Hot air leaves the engine bay through a slanting opening low in each flank of the shell. Please design the screen behind it. It must keep out chaff, twigs and fingertips and still let the air through.

The opening lies in the floor of a scoop in a 5 mm ASA wall. The floor is flat, but along the front 150 mm or so of the opening's upper edge the wall's inside curves away outward: near the front corner by about 2 mm at the opening's edge, and by about 10 mm at 10 mm above it. From its rear upper corner, forward and up, its corners are (0, 0), (30, −31), (274.7, −73) and (266.7, −37), rounded to 7, 20, 7 and 7 mm. The left opening is the mirror image of the right one.

The screen goes on from inside. The shell may warm by 40 K in the sun, and its growth mustn't buckle the screen or tear it off. Rain, dust and vibration; no other load. Ten a year, five for each side.

A flat screen can be turned over, so one drawing serves both flanks. It is laser cut from 0.8 mm DC01 and powder coated; ten a year don't justify a punching tool.

The holes are 6 × 5 mm in staggered rows, 9 mm apart along the row and 8 mm from row to row. That leaves 3 mm bars both ways, and 30 / 72 = 42% of the field is open. Holes are cut only where their centres fall inside the opening, so the border stays nearly whole.

The outline follows the opening with 10 mm of lap all round. That is room for a 9 mm foam tape, which holds the screen without screws through the shell. Along the front 150 mm or so of the upper edge, though, the tape doesn't reach the wall: near the front corner the gap grows from about 2 mm at the opening to 10 mm at the screen's edge. Tape alone would leave that edge loose and open. So the gap is filled with elastic polyurethane sealant, over the full width of the tape, when the screen goes on; the tape round the rest of the border holds the screen while the sealant cures. ASA grows by about 0.08 mm per metre and kelvin more than steel: 0.9 mm over 275 mm and 40 K. Soft tape and sealant can shear by that half millimetre at each end; a rigid bond would load the screen.

The part in CadQuery (millimetres):

```python
"""Lower vent mesh, as seen from outside on the right flank: x points forward, y up.

The opening's rear upper corner, before rounding, lies at (-32.1, -39).
"""

import cadquery as cq

VENT_FLOOR = cq.Plane((1560, -318, 960), xDir=(1, 0.07, 0), normal=(0.07, -1, 0))
VENTS = {
    "lower": [(1528, 921, 7), (1558, 890, 20), (1802, 848, 7), (1794, 884, 7)],
}
MESH_T = 0.8
MESH_LAP = 10  # carries 9 mm foam tape, and sealant where the wall curves away from it
MESH_PITCH = 9
MESH_HOLE = 6


def vent_window(which):
    """Flat, in the plane of the vent floor."""
    corners = [((x - VENT_FLOOR.origin.x) / VENT_FLOOR.xDir.x, z - VENT_FLOOR.origin.z, r) for x, z, r in VENTS[which]]
    window = cq.Workplane("XY").polyline([(x, y) for x, y, r in corners]).close().extrude(MESH_T)
    for x, y, r in corners:
        window = window.edges(cq.selectors.NearestToPointSelector((x, y, MESH_T / 2))).fillet(r)
    return window


which = "lower"

window = vent_window(which)
opening = window.solids().val()
grid = [((i + j % 2 / 2) * MESH_PITCH, j * (MESH_PITCH - 1)) for i in range(-30, 30) for j in range(-20, 20)]
open_at = [(x, y) for x, y in grid if opening.isInside(cq.Vector(x, y, MESH_T / 2))]

mesh = (
    window.faces("<Z")
    .wires()
    .toPending()
    .offset2D(MESH_LAP)
    .extrude(MESH_T, combine=False)
)
holes = (
    cq.Workplane("XY")
    .pushPoints(open_at)
    .rect(MESH_HOLE, MESH_HOLE - 1)
    .extrude(MESH_T)
)

result = mesh.cut(holes)
```
